- Links a track wheel's axle to a threaded rod that sets track tension on a crawler mower. One lies on each side of the beam at each end wheel: eight per machine, 4,000 a year.
- Datum: axle centre on the beam's flat face.
- Axle: M16 bolt, 24 mm across flats. Its head or nut clamps this part to the beam, tightened to 80 N m.
- Rod: M10, parallel to the beam face, 15 mm off it, running toward the beam's middle. It is joined permanently to this part.
- Above the axle, the edge of a side plate is 22 mm away. Stay within 30 mm of the beam face.
- Load: 1,200 N along the rod, pushing the axle outward.
- Mud and water.

The rod runs 15 mm off the face that the axle clamps, so the part is an angle: a base under the nut and a flange for the rod. I cut it from 4 mm S235, fold it once, weld a bare rod to the flange and zinc plate both together, 8 µm thick and passivated. Blackening alone doesn't stop rust in mud and water, and the nuts seize on a rusted rod. The weld runs all round the rod, so that no plating acid stays behind its end. On the thread, the plating adds four times its thickness to the pitch diameter: 4 × 8 = 32 µm. A 6g thread on an M10 rod is cut 32 µm under size for this, so the nuts still run.

The base has a 17.5 mm hole and is 32 mm wide. That puts its edge 16 mm above the axle, 6 mm clear of the side plate. The flange's outer face is 27 mm from the axle, and it rises 26 mm, which leaves 6 mm beyond the rod for the weld.

The offset load bends the base where the nut stops holding it down: 1,200 N × 13 mm ÷ (32 × 4² ÷ 6) = 183 MPa, below the 235 MPa yield. That ignores friction under the clamped nut, which takes much of the load. The two corners at the free end are cut off by 7 mm.

The part in CadQuery (millimetres):

```python
"""Tension eye. Lies on the beam under the axle nut; the rod is welded to its flange, toward -x. Both are then zinc plated."""

import cadquery as cq

PLATE = 4
CLEAR = {4: 4.5, 5: 5.5, 6: 6.6, 8: 9, 10: 11, 16: 17.5}  # clearance holes by thread
EYE_W, EYE_FLANGE, EYE_HIGH = 32, 27, 26

p = (
    cq.Workplane("XZ", origin=(0, EYE_W / 2, 0))
    .polyline([
        (-EYE_FLANGE, EYE_HIGH),
        (-EYE_FLANGE, 0),
        (EYE_W / 2 + 2, 0),
        (EYE_W / 2 + 2, PLATE),
        (-EYE_FLANGE + PLATE, PLATE),
        (-EYE_FLANGE + PLATE, EYE_HIGH),
    ])
    .close()
    .extrude(EYE_W)
)

# A corner bends on an inside radius of PLATE.
p = p.edges("|Y").edges(cq.selectors.NearestToPointSelector((-EYE_FLANGE + PLATE, 0, PLATE))).fillet(PLATE)
p = p.edges("|Y").edges(cq.selectors.NearestToPointSelector((-EYE_FLANGE, 0, 0))).fillet(2 * PLATE)

p = p.edges("|Z").edges(">X").chamfer(7)
p = p.faces("<Z").workplane(origin=(0, 0, 0)).hole(CLEAR[16])

result = p
```
